This is the cover that gives a small toy quadcopter its look. We change it to make a new version, so it must clip on without tools or screws and look glossy. We need 100,000 a year.

Sizes in mm, nose to +x, from the rotors' centre and the floor:

- It rests on a flat deck at z = 35, which is an oval about 61 x 42 centred near x = -4.
- The deck has a hatch from x = -23 to 18, 23 wide. Lips 2.8 long along its sides, centred at x = -18.2 and 15.6, have their undersides at z = 32.5.
- A 1.6 hole for location is at (-26, 0).
- Below it, a board spans x = -20 to 12 and y = ±10, with its top at z = 36.2. A cable crosses it near x = -10, up to z = 38.4.
- Propeller tips sweep 51.4 circles about (±35, ±35), from z = 42 up.

A cover that carries the look needs a clean outside, so all its fixings are underneath. I mould it in ABS with a polished cavity.

The shape is a dome on an egg outline, 59 x 41 mm, which leaves a narrow border of deck all round. It is 6.3 mm high with a 1.0 mm wall. The inside reaches z = 40.3, above the cable, and the crown stays at 41.3, below the blade tips.

Four hooks, 2.8 mm wide, catch under the hatch's lips by 0.35 mm with 0.15 mm of play. They start up in the dome, so each has about 5 mm to bend in. That keeps the strain near 1.5 x 1.4 x 0.35 / 5² = 3% while it snaps in. Two slides form the grooves above the barbs.

A pin of about 1.5 mm reaches 1.2 mm into the deck's hole and sets the cover's place fore and aft.

Solid hooks and a round pin would be 1.5 mm thick where they meet the 1.0 mm wall, and a glossy face allows about 0.6 mm, so sink marks would show above them. Each hook therefore has a slot up its middle, from its tip to the dome, which leaves two legs 0.6 mm wide at the dome. The slot widens from 1.6 mm there to 1.75 mm at the tip, so that the core draws out of it. The pin is cut flat on both sides, from its tip to the dome, to a blade 0.6 mm thick at the dome. Its rounded edges stay about 1.5 mm apart fore and aft, where it alone holds the cover. Across, the hooks do that, with 0.05 mm of play a side in the hatch.

The model, in CadQuery:

```python
"""Canopy."""

import math
import cadquery as cq

WALL = 1.0
SEAM = 30
DECK = 35
EGG_X, EGG_A, EGG_B, EGG_BLUNT = -3.9, 29.6, 20.3, 0.12  # canopy outline: middle, half length, half width, bluntness of the nose
CANOPY_HIGH, CANOPY_FULL = 6.3, 2.1  # dome: height, and fullness (2 is an ellipse)
HATCH_HALF = 11.5
HOOK_X, HOOK_W, HOOK_BARB, HOOK_Z = (-18.2, 15.6), 2.8, 0.35, 32.35
HOOK_SLOT = 1.75  # at the hook's tip; it narrows to 1.6 at the dome, and leaves two legs 0.6 wide there
CANOPY_PIN_X, CANOPY_PIN, CANOPY_PIN_T = -26, 1.5, 0.6  # place, length fore and aft, and thickness at the dome


def egg_point(t, grow=0.0):
    return cq.Vector(EGG_X + (EGG_A + grow) * math.cos(t), (EGG_B + grow) * math.sin(t) * (1 + EGG_BLUNT * math.cos(t)), 0)


def egg(grow, z, size=1.0):
    """The cover's outline at height z, shrunk toward the rotors' middle by size."""
    points = [egg_point(k * math.pi / 10, grow) * size + cq.Vector(0, 0, z) for k in range(20)]
    return cq.Wire.assembleEdges([cq.Edge.makeSpline(points, periodic=True)])


def dome(grow, z, high, full):
    """A dome on the egg at height z; a negative height hangs down."""
    turns = [math.radians(a) for a in (5, 14, 25, 37, 49, 61, 72, 83)]
    sizes = [(math.cos(a) ** (2 / full), math.sin(a) ** (2 / full)) for a in turns]
    (size_0, rise_0), rise_1 = sizes[0], sizes[-1][1]
    wires = [egg(grow, z + high * (rise - rise_0) / (rise_1 - rise_0), size / size_0) for size, rise in sizes]
    return cq.Workplane(obj=cq.Solid.makeLoft(wires))


def peg(x, y, d, z0, z1, taper):
    """A round boss or pin, d across at z0, that narrows toward z1."""
    high = abs(z1 - z0)
    return cq.Workplane(obj=cq.Solid.makeCone(
        d / 2, d / 2 - high * math.tan(math.radians(taper)), high, cq.Vector(x, y, z0), cq.Vector(0, 0, z1 - z0)))


def canopy_fittings():
    """Four hooks that catch under the hatch's lips, and a locating pin."""
    y, under = HATCH_HALF - 0.05, HOOK_Z
    tip = y + HOOK_BARB + 0.05
    top = DECK + CANOPY_HIGH
    profile = [(y - WALL, under - 1.1), (y - 0.2, under - 1.1), (tip, under - 0.2), (tip, under), (y, under), (y, DECK), (tip, DECK),
               (tip + 0.06, top), (y - WALL - 0.12, top)]
    hooks = cq.Workplane("XY")
    for x in HOOK_X:
        hook = cq.Workplane("YZ", origin=(x, 0, 0)).polyline(profile).close().extrude(HOOK_W / 2, both=True)
        hooks = hooks.add(hook).add(hook.mirror("XZ"))
    hooks = hooks.combine()

    # Slots in the hooks and flats on the pin keep sink marks off the glossy face
    slots = (
        cq.Workplane("XY", origin=(0, 0, HOOK_Z - 1.2))
        .pushPoints([(x, 0) for x in HOOK_X])
        .rect(HOOK_SLOT, 2 * (HATCH_HALF + 1))
        .extrude(top + 1 - (HOOK_Z - 1.2), taper=0.6)
    )
    flat = CANOPY_PIN_T / 2 + 0.03
    flat_low = flat - (top - (DECK - 2)) * math.tan(math.radians(0.6))
    pin = (
        cq.Workplane("YZ", origin=(CANOPY_PIN_X, 0, 0))
        .polyline([(-flat_low, DECK - 2), (flat_low, DECK - 2), (flat, top), (-flat, top)])
        .close()
        .extrude(1, both=True)
        .intersect(peg(CANOPY_PIN_X, 0, CANOPY_PIN + 0.1, top, DECK - 1.2, 0.6))
    )
    return hooks.cut(slots).union(pin)


fittings = canopy_fittings()
room = dome(-WALL, DECK - 0.2, CANOPY_HIGH - WALL + 0.2, CANOPY_FULL).cut(fittings)
below = cq.Workplane("XY", origin=(0, 0, SEAM)).rect(100, 100).extrude(DECK + 1 - SEAM)

canopy = dome(0, DECK, CANOPY_HIGH, CANOPY_FULL).cut(room).union(fittings.intersect(below))

result = canopy
```
